- The sliding rod of an electric cylinder: carries 13.7 kN, push and pull, and about 12 N m from the ball nut to the rod end, where 13.3 kN is left.
- Datum: front end face. The shoulders of the two end pieces sit 386.5 mm apart.
- Both end pieces plug in alike: pilot 49.92 x 7 mm, then M48 x 1.5 thread, 24 mm long in all. The front one's shoulder is 54.5 mm across, with three flats 25.4 mm from the axis.
- Outside: seals and wiper for a 56 mm rod, their free lips 54.8 mm; guide bush with 56.15 mm bore.
- Inside: a plastic support, 44.5 mm across, on the screw's tip slides between 36 and 355 mm.
- Washed with water daily; 5 million strokes out and back.
- 250 needed per year.

Water on the outside and a sliding support inside call for stainless steel with two good surfaces. The tube is 316, from stock with a bore honed to 45 mm. The outside is turned true to that bore, ground to 55.93 mm and given 0.025 mm of hard chrome, as 316 alone is soft under seals.

Both ends have the same socket: a 50 mm pilot that centres the plug, M48 x 1.5 thread and a run-out groove. In pull, the section at that groove is 602 mm², or 23 MPa.

The front edge is tapered 1.2 mm over 2.5 mm. The tube then starts at 53.5 mm, below the free lips, and spreads them gently. This taper and the shoulder's flats also leave the smallest area in push: 148 mm² of end face, at 90 MPa before the thread's preload, well below the yield of 316.

The model, in FreeCAD:

```python
"""Thrust tube."""

import math
import FreeCAD as App
import Part
from FreeCAD import Vector

HEAD_L = 56
STROKE = 305  # bumper to bumper, 300 of it usable
ROD_D = 56
ROD_PLAY = 0.07  # as ground; 0.025 of hard chrome goes on top
ROD_LEAD_IN = (1.2, 2.5)  # spreads the seals' lips, ISO 5597
HEAD_SPIGOT = 9
X_STOP = HEAD_L + HEAD_SPIGOT
X_TUBE = -6.5
TUBE_ID = 45  # honed H8
TUBE_THREAD, TUBE_PILOT_D = 48, 50  # the same socket at both ends
PLUG_PILOT, PLUG_L = 7, 24  # what screws into that socket
UNDERCUT_W, UNDERCUT = 4, 0.6  # run-out of an inside thread
SOCKET_PILOT, SOCKET_L = PLUG_PILOT + 0.5, PLUG_L + 5
BUMPER_T = 10
X_FLANGE = X_STOP + STROKE + BUMPER_T
TUBE_L = X_FLANGE - X_TUBE
TUBE_OUT = [(ROD_D - ROD_PLAY, 0, ROD_LEAD_IN), (ROD_D - ROD_PLAY, TUBE_L, 0.5)]
TUBE_SOCKET = [(TUBE_PILOT_D, 0, (0.6, 1)), (TUBE_PILOT_D, SOCKET_PILOT), (TUBE_THREAD, SOCKET_PILOT), (TUBE_THREAD, SOCKET_L), (TUBE_ID, SOCKET_L)]
TUBE_IN = TUBE_SOCKET + [(d, TUBE_L - z, *rest) for d, z, *rest in reversed(TUBE_SOCKET)]


def chamfered(outside, inside):
    """Both outlines of a turned piece as (diameter, z) from front to rear, with their chamfers worked in."""
    loop = outside + inside[::-1]
    runs = []
    for k, (d, z, *edge) in enumerate(loop):
        run = [(d, z)]
        if edge:
            across, along = edge[0] if isinstance(edge[0], tuple) else (edge[0], edge[0])
            run = [(d + math.copysign(2 * across, nd - d), z) if nz == z else (d, z + math.copysign(along, nz - z))
                   for nd, nz, *_ in (loop[k - 1], loop[(k + 1) % len(loop)])]
        runs.append(run)
    return sum(runs[:len(outside)], []), sum(runs[len(outside):], [])[::-1]


def half_section(points):
    """A face on XZ through points (diameter, z)."""
    corners = [Vector(d / 2, 0, z) for d, z in points]
    return Part.Face(Part.makePolygon(corners + corners[:1]))


def turned(outside, inside):
    outer, inner = chamfered(outside, inside)
    return half_section(outer + inner[::-1]).revolve(Vector(0, 0, 0), Vector(0, 0, 1), 360)


tube = turned(TUBE_OUT, TUBE_IN)
for z in (SOCKET_L - UNDERCUT_W, TUBE_L - SOCKET_L):
    tube = tube.cut(Part.makeCylinder((TUBE_THREAD + UNDERCUT) / 2, UNDERCUT_W, Vector(0, 0, z)))

result = tube.removeSplitter()
Part.show(result)
```
